This toothed bar presses the work in a hand arbor press. Heights are from the underside of the head that guides it; depths are from the bar's own axis.

- Guide: a 25.5 mm square channel, 88 mm high. A spring strip rubs on the front, screw tips on the right flank.
- Pinion: axis 38 mm up and 26.45 mm behind; 12 teeth, module 2.5, 20°, profile shift +0.5, tip diameter 36.8 mm.
- Anvil face: 233 mm down. The nose must travel from the head's underside to 25 mm below that face.
- The downward travel must end on a 12.4 mm wide half-round cradle in the head's top, 88 mm up, which reaches 20.5 mm behind the axis. The teeth must not run out first.
- Load: 13.3 kN down, with 4.9 kN forwards from the teeth.
- Oily, gritty workshop; 1,500 a year.

The bar is finished to 25.4 mm square, which leaves 0.1 mm of play in the channel. I use C45, because the teeth and the rubbing faces need induction hardening. All four sides are hardened, so that the bar bows little, and then ground.

The rack's reference line lies 10.2 mm behind the axis, to suit the pinion. The tooth roots leave 19.8 mm of metal, and 13.3 kN on that is about 27 MPa of compression, before any bending. Forty gaps, starting 14 mm from the nose, let the nose rise into the head and still leave teeth in reserve at the bottom.

A 12 mm hole, 17 mm deep and 348 mm from the nose, takes a spring pin that lands in the cradle with the nose 27 mm below the anvil's face. The hole lies in the top, which stays soft. That top is set back 2.5 mm. The front left edge carries 38 notches, with round roots so that they do not crack in the quench.

The part in FreeCAD (millimetres):

```python
"""Ram. Z counts up from the nose, not from the head's underside; +Y is the back, with the teeth."""

from math import pi, radians, tan

import FreeCAD as App
import Part
from FreeCAD import Vector

MODULE, PRESSURE_ANGLE = 2.5, 20
ROOT_R = 0.5
PITCH = pi * MODULE
RAM, RAM_L, RAM_EDGE = 25.4, 366, 0.4
RACK_Y, RACK_START, RACK_GAPS = RAM / 2 - MODULE, 14, 40
RELIEF, RELIEF_L, RELIEF_R = 2.5, 40.5, 1.5
NOTCH, NOTCHES = 2.5, 38
NOTCH_R = 0.8  # round roots, which do not crack in the quench
STOP_D = 12
STOP_IN = 17
STOP_Z = 348


def row(tool, count):
    """Copies of a cutter up the ram, one to each pitch."""
    return [tool.translated(Vector(0, 0, RACK_START + k * PITCH)) for k in range(count)]


root, tip = RACK_Y - 1.25 * MODULE, RAM / 2 + 1
narrow, wide = (PITCH / 4 + (y - RACK_Y) * tan(radians(PRESSURE_ANGLE)) for y in (root, tip))
profile = Part.makePolygon([
    Vector(-RAM, root, -narrow),
    Vector(-RAM, tip, -wide),
    Vector(-RAM, tip, wide),
    Vector(-RAM, root, narrow),
    Vector(-RAM, root, -narrow),
])
gap = Part.Face(profile).extrude(Vector(2 * RAM, 0, 0))
gap = gap.makeFillet(
    ROOT_R,
    [e for e in gap.Edges if e.BoundBox.XLength > RAM and e.BoundBox.YMax < RACK_Y],
)

relief = Part.makeBox(
    2 * RAM, 2 * RELIEF, 2 * RELIEF_L, Vector(-RAM, RAM / 2 - RELIEF, RAM_L - RELIEF_L)
)
relief = relief.makeFillet(RELIEF_R, [e for e in relief.Edges if e.BoundBox.XLength > RAM])

y = -2 * NOTCH
top, bottom = Vector(-1, y, NOTCH + 1), Vector(-1, y, -NOTCH - 1)
arc_top, arc_bottom = Vector(NOTCH - NOTCH_R, y, NOTCH_R), Vector(NOTCH - NOTCH_R, y, -NOTCH_R)
profile = Part.Wire([
    Part.LineSegment(top, arc_top).toShape(),
    Part.Arc(arc_top, Vector(NOTCH, y, 0), arc_bottom).toShape(),
    Part.LineSegment(arc_bottom, bottom).toShape(),
    Part.LineSegment(bottom, top).toShape(),
])
notch = Part.Face(profile).extrude(Vector(0, 4 * NOTCH, 0))
notch = notch.rotated(Vector(0, 0, 0), Vector(0, 0, 1), 45)
notch = notch.translated(Vector(-RAM / 2, -RAM / 2, 0))

stop = Part.makeCylinder(
    STOP_D / 2, STOP_IN, Vector(0, RAM / 2 - RELIEF, STOP_Z), Vector(0, -1, 0)
)

ram = Part.makeBox(RAM, RAM, RAM_L, Vector(-RAM / 2, -RAM / 2, 0))
ram = ram.makeChamfer(RAM_EDGE, [e for e in ram.Edges if e.BoundBox.YLength < 1])
ram = ram.cut(row(gap, RACK_GAPS))  # rack
ram = ram.cut(relief)  # the plain top is set back from the teeth
ram = ram.cut(row(notch, NOTCHES))  # notches in the front left edge
ram = ram.cut(stop)

result = ram
Part.show(result)
```
